Before measuring, the operator touches a 20 mm reference sphere from all sides with a stylus that has a 3 mm ball. This part holds the sphere up. It stands on a block whose top is 28 mm above the table and has an M8 thread 15 mm deep. The sphere's centre must be 86 mm above the table; its own neck, 7 mm thick, ends in a shoulder 14 mm below the centre, with an M4 stud 6 mm long. A touch pushes with up to 0.5 N and may move the sphere by far less than a micrometre. Hands and workshop air reach it daily. One goes with each machine, 300 a year.

The heights leave 86 − 28 − 14 = 44 mm for the post. It has to be slim near the sphere, where the stylus works, and thick at the foot, where bending is greatest. So it is 18 mm in diameter for the first 10 mm, tapers to 8 mm at a height of 26 mm, and stays at 8 mm to the top. Under the sphere's equator that leaves 6 mm all round for the 3 mm ball.

The slim part and the neck reach 32 mm up to the sphere's centre. With 0.5 N there they bend by about FL³/3EI = 0.15 micrometres. The taper and the foot below them bend too and add about 0.08, so the sphere moves by about 0.23 micrometres, still far less than one.

It is turned from stainless 303, which cuts easily and needs no coating against damp hands. An M8 stem 12 mm long is turned in one piece with it, and the top is tapped M4, 8 mm deep.

If the post were round all over, no spanner could tighten the M8 stem, and a post that is only hand-tight can work loose in daily handling. So the 18 mm foot has two milled flats, 16 mm across and 8 mm high from its lower face. They let the sphere move by only about 0.002 micrometres more.

CAD program (CadQuery, mm):

```python
"""Sphere post. Its origin is on the block's top, 28 mm above the table; SPHERE_Z and TABLE_Z count from the ground under the machine."""

import cadquery as cq

TABLE, TABLE_Z = (457, 610, 76), 163
TABLE_TOP = TABLE_Z + TABLE[2]
SPHERE_Z = 325
SPHERE_NECK = 14
SPHERE_BASE = (32, 28)
SPHERE_POST = (18, 8)
COARSE = {3: 0.5, 4: 0.7, 5: 0.8, 6: 1, 8: 1.25, 10: 1.5, 12: 1.75}


def shank(d, pitch, start, end):
    """A threaded shank with its relief, from a shoulder at start, down to end."""
    root = d / 2 - 0.75 * pitch
    return [(root, start), (root, start - 2 * pitch), (d / 2, start - 2 * pitch), (d / 2, end + 0.7 * pitch), (d / 2 - 0.7 * pitch, end), (0, end)]


SPHERE_POST_H = SPHERE_Z - SPHERE_NECK - TABLE_TOP - SPHERE_BASE[1]
SPHERE_POST_PROFILE = [(0, SPHERE_POST_H), (SPHERE_POST[1] / 2, SPHERE_POST_H), (SPHERE_POST[1] / 2, 26), (SPHERE_POST[0] / 2, 10), (SPHERE_POST[0] / 2, 0)]
SPHERE_POST_THREAD = (8, COARSE[8], 0, -12)
SPHERE_POST_HOLE = (4, 8)  # the tapped hole in the top: thread size and depth
SPHERE_POST_FLATS = (16, 8)  # for a spanner: the size across them, and their height from the foot's lower face

post = (
    cq.Workplane("XZ")
    .polyline([*SPHERE_POST_PROFILE, *shank(*SPHERE_POST_THREAD)])
    .close()
    .revolve(360, (0, 0, 0), (0, 1, 0))
)

across, high = SPHERE_POST_FLATS
flats = (
    cq.Workplane("XY")
    .pushPoints([(0, -0.75 * across), (0, 0.75 * across)])
    .rect(2 * across, across / 2)
    .extrude(high)
)
post = post.cut(flats)

size, thread = SPHERE_POST_HOLE
pitch = COARSE[size]
post = (
    post.faces(">Z")
    .workplane(origin=(0, 0, SPHERE_POST_H))
    .cboreHole(round(size - pitch, 1), size, thread, round(thread + 3 * pitch, 1))
)

result = post
```
